Work on our garage press rests on two loose supports that lie across the bed. The user slides them together or apart to suit the part, so they must be plain enough to use either way up.

The bed is a pair of steel channels. Measured from its middle plane, their flat top flanges run from 52 to 100 mm, front and rear, which leaves a 104 mm gap to bridge. The press gives 196 kN at its centre. The two supports share it, so each can take 98 kN at mid-span, in the worst case along a narrow line.

One person lifts the bed with the supports on it and may lift 20 kg at most; the bed alone weighs about 13 kg. The rooms are damp. Our coating line hangs pieces from hooks. Quantity: 6,000 a year, two per press.

This is a short beam across a 104 mm gap, so a solid bar does it: 200 x 60 x 20 mm, sawn from flat. The 200 mm length covers both flanges out to their edges.

Strength sets the material. With 49 kN at each support and a 52 mm lever, the bending stress is 49,000 x 52 / (60 x 20² / 6) = 637 MPa. Structural steel with a yield of 355 MPa would stay bent. 42CrMo4, quenched and tempered to 36 HRC, yields at roughly 1,000 MPa. At 15 mm thick the same load would give about 1,130 MPa.

At 1.9 kg each, they bring the bed to about 17 kg, inside the limit.

Both faces are flat, so either can be up. The long edges are rounded by 1 mm for the hands. The plates are powder-coated, and a 5 mm hole in one corner, over the flange, takes the line's hook.

The model, in build123d:

```python
"""Press plate. It hangs by the hole in its corner while it is coated."""

from build123d import *

PLATE_L = 200
PLATE_W = 60
PLATE_T = 20
PLATE_R = 1
HANGING_HOLE_D, HANGING_HOLE_EDGE = 5, 8
HANGING_HOLE = (HANGING_HOLE_EDGE - PLATE_W / 2, PLATE_L / 2 - HANGING_HOLE_EDGE)

with BuildPart() as plate:
    with BuildSketch(Plane.XZ):
        RectangleRounded(PLATE_W, PLATE_T, PLATE_R)
    extrude(amount=PLATE_L / 2, both=True)
    with Locations(HANGING_HOLE):
        Hole(HANGING_HOLE_D / 2)

result = plate.part
```
